A 14 mm motor needs its pinion. With the pinion already on the shaft, the motor is pushed into its housing through a hole 3.6 mm across, so the pinion must pass that.

Measured from the motor's front face: a nose reaches 0.8 mm, and the shaft ends at 2.9 mm. The shaft is 1.0 mm across, with a flat 0.1 mm deep from 0.9 to 2.9 mm. The mating wheel has 36 teeth, module 0.3, shift -0.5, lies at 1.15 to 2.05 mm, and its axis is 6.6 mm away. The ratio is 4.5:1.

The motor gives 24 mN m at stall and runs at 16,000 rpm, reversing often, in grease between -40 and +65 °C. 5,000 a year.

The ratio asks for eight teeth. So few would be badly undercut, so the profile is shifted by +0.5, which matches the wheel's -0.5 and keeps the 6.6 mm centre distance. The tips are turned to 3.2 mm, which leaves 0.2 mm all round in the 3.6 mm hole.

At stall the teeth carry 24 mN m / 1.2 mm = 20 N. The root is 1.95 mm and the bore 1.02 mm, so the rim is under 0.5 mm thick, too thin for a press fit I would trust. The bore is broached to a D that sits on the shaft's flat, with 0.02 mm for retaining compound. The flat and the bond share the torque through every reversal.

It is 2 mm long, the full length of the flat, so it overlaps the 0.9 mm wheel on both sides and gives the bond its length.

The material is 42CrMo4, turned from bar, broached, hobbed and hardened to 50 HRC.

CAD program (build123d, mm):

```python
"""Motor pinion. Its end towards the motor is z = 0, which lies 0.9 mm from the motor's front face."""

from math import acos, cos, pi, radians, sin, tan
from typing import NamedTuple
from build123d import *

class Teeth(NamedTuple):
    module: float
    count: int
    shift: float
    backlash: float  # taken off the tooth's thickness
    topped_d: float = 0  # a pinion's tips are turned down to leave a land of 0.25 module or more

    @property
    def pitch_d(self):
        return self.module * self.count

    @property
    def tip_d(self):
        return self.topped_d or self.module * (self.count + 2 + 2 * self.shift)

    @property
    def root_d(self):
        return self.module * (self.count - 2.5 + 2 * self.shift)


MOTOR_PINION = Teeth(0.3, 8, 0.5, 0.03, 3.2)
PRESSURE_ANGLE = 20
MOTOR_SHAFT_D = 1
MOTOR_FLAT, GLUE_GAP = 0.1, 0.02
MOTOR_PINION_L = 2


def polar(radius, angle):
    return radius * cos(angle), radius * sin(angle)


def half_tooth(teeth, radius):
    """Half the angle that an involute tooth spans at this radius."""
    involute = lambda a: tan(a) - a
    angle, pitch_r = radians(PRESSURE_ANGLE), teeth.pitch_d / 2
    base_r = pitch_r * cos(angle)
    thick = teeth.module * (pi / 2 + 2 * teeth.shift * tan(angle)) - teeth.backlash
    return thick / teeth.pitch_d + involute(angle) - involute(acos(min(base_r / radius, 1)))


def gear_outline(teeth, tip_d=None):
    """Involute spur teeth, the first on +x."""
    root_r, tip_r = teeth.root_d / 2, (tip_d or teeth.tip_d) / 2
    foot_r = max(root_r, teeth.pitch_d / 2 * cos(radians(PRESSURE_ANGLE)))
    radii = [foot_r + (tip_r - foot_r) * k / 4 for k in range(5)]
    step, edges = 2 * pi / teeth.count, []
    for middle in (k * step for k in range(teeth.count)):
        rise, fall = ([polar(r, middle + side * half_tooth(teeth, r)) for r in radii] for side in (-1, 1))
        root = [polar(root_r, middle + turn) for turn in (half_tooth(teeth, root_r), step / 2, step - half_tooth(teeth, root_r))]
        edges += [Edge.make_spline([Vector(p) for p in flank]) for flank in (rise, fall)]
        edges += [Edge.make_three_point_arc(rise[-1], polar(tip_r, middle), fall[-1]), Edge.make_three_point_arc(*root)]
        if foot_r > root_r:
            edges += [Edge.make_line(fall[0], root[0]), Edge.make_line(polar(root_r, middle - half_tooth(teeth, root_r)), rise[0])]
    face = Face(Wire(edges))
    return face if face.normal_at().Z > 0 else -face


def motor_pinion_bore():
    """A D for the motor's flatted shaft, with room for retaining compound."""
    with BuildSketch() as sketch:
        Circle((MOTOR_SHAFT_D + GLUE_GAP) / 2)
        split(bisect_by=Plane.YZ.offset(MOTOR_SHAFT_D / 2 - MOTOR_FLAT), keep=Keep.BOTTOM)
    return sketch.sketch


with BuildPart() as part:
    extrude(gear_outline(MOTOR_PINION), MOTOR_PINION_L)
    extrude(motor_pinion_bore(), MOTOR_PINION_L, mode=Mode.SUBTRACT)

result = part.part
```
